- Needed: 600 a year, six for each crawler chassis. They carry it on the lower run of its rubber tracks.
- Datum: the roller's centre, on a fixed 25 mm shaft.
- The track's inner face passes 50 mm below the axis. Its rubber is flat over a width of 118 mm, apart from two rows of guide horns down the middle. These are 61 mm across at the root, 55 at the tips and 24 high.
- Two flanged bronze bushes, 32 mm outside and 25 long, flange 39 × 3.5 mm, go in from the ends.
- Each end holds half a floating face seal in a square cup, 62 mm wide and 10 deep. The opposite cup's rim stands 61 mm from the centre, with a 1 mm gap.
- Oil is stored between the bushes.
- Load: 2 kN, or 6 kN when one roller carries a whole side; 160 rpm.
- Mud and grit.

The roller has to straddle the horns and run on the rubber beside them, so it becomes a spool. Rubber is kind to a tread, and ductile iron needs no hardening here. It casts well round a core, and only treads, cups and bore are turned.

The two treads are 100 mm in diameter and lie from 38 to 56 mm either side of the centre. That is 7.5 mm outside the horns' roots and 3 mm inside the edge of the flat rubber. The waist is 48 mm in diameter and 62 mm wide, which leaves 2 mm over the horns' tips.

Round the 32 mm bore the waist keeps a wall of 8 mm. That is plenty, because the treads lie almost over the bushes. With 6 kN on one tread, 6 mm outside the bush's middle, the waist sees about 4 MPa. The plain bore between the bushes holds the oil.

The part in CadQuery (millimetres):

```python
"""Roller."""

import cadquery as cq

ROLLER_D = 100
ROLLER_FACE, ROLLER_TREAD, WAIST_D, WAIST_W = 60, (38, 56), 48, 62
HUB_D, CAST_FILLET = 72, 4
BUSH_OD = 32
CUP_D = 62
CUP_DEPTH = 10
CUP_CORNER = 0.8
LEAD_IN = 1


def section(points):
    """Half the section of a round piece, from (radius, z) points."""
    return cq.Workplane("XZ").polyline(points).close()


def both_ends(half):
    """A section that is the same on either side of z = 0."""
    return half + [(r, -z) for r, z in reversed(half)]


def wheel_end(face):
    """From the bore, over the floor on which the bush's flange lies, and out of the seal's cup to the wheel's face."""
    bore, floor, c = BUSH_OD / 2, face - CUP_DEPTH, LEAD_IN / 2
    return [(bore, floor - c), (bore + c, floor), (CUP_D / 2, floor), (CUP_D / 2, face - c), (CUP_D / 2 + c, face), (HUB_D / 2, face)]


def roller_half():
    (inner, outer), r = ROLLER_TREAD, ROLLER_D / 2
    return [*wheel_end(ROLLER_FACE), (HUB_D / 2 + 2, outer), (r - 2, outer), (r, outer - 2), (r, inner), (WAIST_D / 2, WAIST_W / 2)]


def rings(diameter, z):
    """Picks the round edges of a diameter at z and -z."""
    return lambda e: (
        e.geomType() == "CIRCLE"
        and abs(e.radius() - diameter / 2) < 1e-3
        and abs(abs(e.Center().z) - z) < 1e-3
    )


result = (
    section(both_ends(roller_half()))
    .revolve(360, (0, 0, 0), (0, 1, 0))
    .edges().filter(rings(WAIST_D, WAIST_W / 2)).fillet(CAST_FILLET)
    .edges().filter(rings(CUP_D, ROLLER_FACE - CUP_DEPTH)).fillet(CUP_CORNER)
)
```
